- Middle bone of a robotic middle finger. Datum: the hinge behind it; the next hinge is 29 mm ahead. Angles count from the bone's axis toward the finger's back.
- Bone behind: a fork 8.4 mm wide inside, clear to 7.4 mm radius, Ø3 mm pin. This joint bends 106 degrees, and must stop at both ends.
- Bone ahead: a drum Ø13 x 6 mm on a Ø3 mm pin; bends 91 degrees.
- A 1.5 mm link from behind ends on a Ø2.5 mm pin held in this bone, 4.4 mm from the datum at -46 degrees. It carries up to 480 N.
- A second 1.5 mm link runs through the bone, from a Ø2 mm pin fixed in the fork behind, 4 mm from the datum at 20 degrees when straight, to the drum ahead, 4.5 mm from its hinge at -62 degrees.
- Ø0.4 mm tendons pass along the back, and 7.6 mm below the axis.
- Dry; 5 a year.

A link has to cross inside the bone, which no drill or simple mould can clear. The bone is sintered in PA12, and its pin holes are reamed.

At the rear a drum of Ø14.2 x 8 mm turns in the fork. A 2.1 mm slit takes the first link's nose, which leaves 5.9 mm of nylon on its pin: 480 / (2.5 x 5.9) = 33 MPa. That is high for nylon, but comes only at peak pull on a blocked finger.

The second link runs in a tunnel 2.1 mm wide that opens on the palm side. Its rear pin crosses the drum in a curved slot, and the slot's ends are the joint's stops, so no other stop is needed.

In front a forked head 12 mm wide takes the next drum with 0.2 mm a side. Its bosses widen it to 14 mm at the pin, for more grip. Two eyes with rounded mouths guide the tendons near mid-length, clear of both joints.

The model, in FreeCAD:

```python
"""Long middle phalanx."""

import math
import FreeCAD as App
import Part
from FreeCAD import Vector


class Head:
    """The head; length of its pin; the drum in it; height of the shaft behind it."""

    def __init__(self, r, w, corner, pin, drum_r, drum_w, neck):
        self.r, self.w, self.corner, self.pin = r, w, corner, pin
        self.drum_r, self.drum_w, self.neck = drum_r, drum_w, neck


MIDDLE_HEAD, END_HEAD = Head(7.6, 14, 2.4, 16, 7.1, 8, 10.6), Head(6.9, 12, 1.8, 14, 6.5, 6, 9.6)
PIN_D = 3
BOSS_D = 5.5
PRESS, RUN, GAP, SIDE_PLAY, LEAD_IN = 0.05, 0.1, 0.3, 0.2, 0.6  # the pins are tight in the heads and free in the drums
FORK_MOUTH = 0.8  # a fork is open from this share of its room's radius behind the pin
NOSE, NOSE_PIN = (4.4, -46), 2.5  # the link behind: radius and angle of its pin in the drum; the pin's diameter
TAIL, TRAVEL, TAIL_PIN, TAIL_EYE = (4, 20), (0, 107), 2, 1.9  # the link ahead: its pin in this bone; the bend of the joint; its sizes
LINK_T = 1.5
LINK_PRESS = 0.06
TUNNEL_ROOF, TUNNEL_FLOOR = -1.2, (-0.5, -4.1)  # z of the link's way at the head; at the base, and where it opens on the palm side
# for a tendon: d, length, bore, mouth; both mouths are rounded with that radius
BACK_EYE = (4.2, 3, 1.5, 1.2)
PALM_EYE = (5.8, 4, 1.5, 1.8)
LONG_MIDDLE_BONE = 29
DROP = 7.6
ORIGIN, AXIS_X, AXIS_Y = Vector(0, 0, 0), Vector(1, 0, 0), Vector(0, 1, 0)


def polar(r, angle):
    return r * math.cos(math.radians(angle)), r * math.sin(math.radians(angle))


def eased(rows, count):
    """Rows at even steps of the first column, on curves through the given rows that never overshoot them."""
    rates = [[(v - u) / (b[0] - a[0]) for u, v in zip(a, b)] for a, b in zip(rows, rows[1:])]
    slopes = [rates[0], *([2 * p * q / (p + q) if p * q > 0 else 0 for p, q in zip(a, b)] for a, b in zip(rates, rates[1:])), rates[-1]]
    out = []
    for i in range(count):
        s = rows[0][0] + (rows[-1][0] - rows[0][0]) * i / (count - 1)
        k = max(j for j in range(len(rows) - 1) if j == 0 or rows[j][0] < s)
        h = rows[k + 1][0] - rows[k][0]
        t = (s - rows[k][0]) / h
        out.append([(1 + 2 * t) * (1 - t) ** 2 * a + t * (1 - t) ** 2 * h * p + t * t * (3 - 2 * t) * b + t * t * (t - 1) * h * q
                    for a, b, p, q in zip(rows[k], rows[k + 1], slopes[k], slopes[k + 1])])
    return out


def spline(points, start, end):
    """A cubic spline through the points at parameters 0, 1, 2..., with those derivatives at its ends."""
    last = len(points) - 1
    ratios, slopes = [0], [start]
    for before, after in zip(points, points[2:]):
        ratios.append(1 / (4 - ratios[-1]))
        slopes.append(((after - before) * 3 - slopes[-1]) * ratios[-1])
    slopes.append(end)
    for i in range(last - 1, 0, -1):
        slopes[i] = slopes[i] - slopes[i + 1] * ratios[i]
    inner = [points[i] * 2 - points[i + 1] + (slopes[i] * 2 + slopes[i + 1]) * (1 / 3) for i in range(1, last)]
    poles = [points[0], points[0] + start * (1 / 3), *inner, points[-1] - end * (1 / 3), points[-1]]
    curve = Part.BSplineCurve()
    curve.buildFromPolesMultsKnots(poles, [4] + [1] * (last - 1) + [4], [float(i) for i in range(last + 1)], False, 3)
    return curve.toShape()


def oval(x, width, height, full=0):
    """An ellipse across the x axis, as two halves that meet at top and bottom; full swells its four corners by that share."""
    a, b, step = width / 2, height / 2, math.pi / 8
    halves = []
    for side in (1, -1):
        points = []
        for k in range(9):
            swell = side * (1 + full * math.sin(2 * k * step) ** 2)
            points.append(Vector(x, a * math.sin(k * step) * swell, -b * math.cos(k * step) * swell))
        halves.append(spline(points, Vector(0, side * a * step, 0), Vector(0, -side * a * step, 0)))
    return Part.Wire(halves)


def outline(points):
    return Part.Face(Part.makePolygon(points + points[:1]))


def shell(profile, arc):
    """A profile of (radius, y), swept round the y axis over that arc."""
    face = outline([Vector(r, y, 0) for r, y in profile])
    return face.rotated(ORIGIN, AXIS_Y, arc[0] + 180).revolve(ORIGIN, AXIS_Y, arc[1] - arc[0])


def barrel(r, width):
    """A cylinder along y, centred on the origin."""
    return Part.makeCylinder(r, width, Vector(0, 0, -width / 2)).rotated(ORIGIN, AXIS_X, 90)


def rims(shape):
    """The full circles among the edges."""
    return [e for e in shape.Edges if isinstance(e.Curve, Part.Circle) and len(e.Vertexes) == 1]


def eyelet(eye, height):
    """A post along z from the origin up to an eye whose bore lies along x."""
    d, length, bore, mouth = eye
    r, x = d / 2, -length / 2
    low, high = min(0, height), max(0, height)
    profile = Part.Wire([
        Part.LineSegment(Vector(x, r, low), Vector(x, r, high)).toShape(),
        Part.Arc(Vector(x, r, high), Vector(x, 0, high + r), Vector(x, -r, high)).toShape(),
        Part.LineSegment(Vector(x, -r, high), Vector(x, -r, low)).toShape(),
        Part.Arc(Vector(x, -r, low), Vector(x, 0, low - r), Vector(x, r, low)).toShape(),
    ])
    post = Part.Face(profile).extrude(Vector(length, 0, 0))
    post = post.cut(Part.makeCylinder(bore / 2, length + 2, Vector(x - 1, 0, height), AXIS_X))
    return post.makeFillet(mouth, rims(post))


def shaft(rows, count=12):
    """A bone's shaft from rows of x, width, height and fullness."""
    return Part.makeLoft([oval(*row) for row in eased(rows, count)], True, False, False, 8)


def crank(pin):
    """The place of a link's pin about a joint."""
    x, z = polar(*pin)
    return Vector(x, 0, z)


def pin_hole(d, length):
    """Along y, with a lead-in at both ends."""
    r, half, lead = d / 2, length / 2, round(d / 10, 1)
    return shell([(0, -half), (r + lead, -half), (r, lead - half), (r, half - lead), (r + lead, half), (0, half)], (0, 360))


def condyles(head):
    """A bone's head about the origin, with a boss on each side."""
    body = barrel(head.r, head.w)
    body = body.makeFillet(head.corner, rims(body))
    boss = barrel(BOSS_D / 2, head.pin)
    boss = boss.makeFillet(0.5, rims(boss))
    return body.fuse(boss).removeSplitter().rotated(ORIGIN, AXIS_Y, 180)


def fork(head):
    """What is taken out of a head: room for the next bone's drum, a lead-in, and the hole of the joint's pin."""
    half, room, inner, outer = head.drum_w / 2 + SIDE_PLAY, head.drum_r + GAP, head.r - LEAD_IN, head.r + 0.1
    mouth = Part.makeBox(3 * head.r, 2 * half, 4 * head.r, Vector(-FORK_MOUTH * room, -half, -2 * head.r))
    part = barrel(room, 2 * half).fuse(mouth).removeSplitter()
    lead = shell([(inner, -half), (outer, inner - outer - half), (outer, outer - inner + half), (inner, half)], (80, 280))
    return part.multiFuse([lead, pin_hole(PIN_D - PRESS, head.pin)]).removeSplitter()


def fold(head, bend, half):
    """Where the shaft behind a head lies at the full bend, seen from the bone ahead; half is its reach to each side."""
    room = Part.makeBox(30, 2 * half, 30, Vector(-30, -half, -head.neck / 2 - GAP))
    return room.rotated(ORIGIN, Vector(0, -1, 0), bend)


def jointed(bone, head, bend):
    """A bone's shaft on the drum that turns in that head; the drum is slit for the nose of the link behind."""
    drum = barrel(head.drum_r, head.drum_w)
    drum = drum.makeChamfer(GAP, rims(drum))
    for side in (1, -1):  # room for the two cheeks
        bone = bone.cut(Part.makeCylinder(head.r + GAP, head.w, Vector(0, side * head.drum_w / 2, 0), Vector(0, side, 0)))
    bone = bone.cut(fold(head, bend, head.w))
    bone = bone.fuse(drum).removeSplitter()
    bone = bone.cut(pin_hole(PIN_D + RUN, head.drum_w))
    slit = LINK_T / 2 + GAP
    bone = bone.cut(fold(head, bend, slit))
    bone = bone.cut(Part.makeBox(2 * head.r, 2 * slit, 2 * head.r, Vector(-2 * head.r, -slit, -2 * head.r)))
    bone = bone.cut(pin_hole(NOSE_PIN - LINK_PRESS, head.drum_w).translated(crank(NOSE)))
    return bone.removeSplitter()


def arc_slot(r, start, end, width, depth):
    """A slot with round ends along an arc about the y axis, centred on y = 0."""
    y, half = -depth / 2, width / 2

    def point(radius, angle, along=0):
        x, z = polar(radius, angle)
        dx, dz = polar(along, angle + 90)
        return Vector(x + dx, y, z + dz)

    middle = (start + end) / 2
    profile = Part.Wire([
        Part.Arc(point(r + half, start), point(r + half, middle), point(r + half, end)).toShape(),
        Part.Arc(point(r + half, end), point(r, end, half), point(r - half, end)).toShape(),
        Part.Arc(point(r - half, end), point(r - half, middle), point(r - half, start)).toShape(),
        Part.Arc(point(r - half, start), point(r, start, -half), point(r + half, start)).toShape(),
    ])
    return Part.Face(profile).extrude(Vector(0, depth, 0))


def link_way(length, head, eye_x):
    """What is taken out of a bone for its link: a pocket in the drum, a tunnel that opens beyond the last eye, and the slot for the tail's pin."""
    (r, angle), (low, high) = TAIL, TRAVEL
    pocket, opening, short = r + TAIL_EYE + GAP, eye_x + PALM_EYE[1] / 2 + 0.5, math.degrees(GAP / r)
    half = LINK_T / 2 + GAP
    points = [(0, pocket - 0.1), (0, TUNNEL_FLOOR[0]), (opening, TUNNEL_FLOOR[1]), (opening, -head.r), (length, -head.r), (length, TUNNEL_ROOF)]
    tunnel = outline([Vector(x, -half, z) for x, z in points]).extrude(Vector(0, 2 * half, 0))
    way = barrel(pocket, 2 * half).fuse(tunnel).removeSplitter()
    slot = arc_slot(r, angle + low + short, angle + high - short, TAIL_PIN + 2 * GAP, head.drum_w)
    return way.fuse(slot).removeSplitter()


length = LONG_MIDDLE_BONE
rows = [(3, 13, 12.2, 0.04), (8, 13.2, 12, 0.04), (length / 2 + 2, 10.6, 9.6, 0.04), (length - 2, 11.4, END_HEAD.neck, 0.12)]
eyes = [(length / 2 + 1.5, 6.5, BACK_EYE), (length / 2, -DROP, PALM_EYE)]
head_place = Vector(length, 0, 0)

bone = jointed(shaft(rows), MIDDLE_HEAD, TRAVEL[1])
bone = bone.multiFuse([eyelet(eye, z).translated(Vector(x, 0, 0)) for x, z, eye in eyes]).removeSplitter()
bone = bone.fuse(condyles(END_HEAD).translated(head_place)).removeSplitter()
bone = bone.cut(fork(END_HEAD).translated(head_place))
bone = bone.cut(link_way(length, MIDDLE_HEAD, eyes[-1][0]))

result = bone.removeSplitter()
Part.show(result)
```
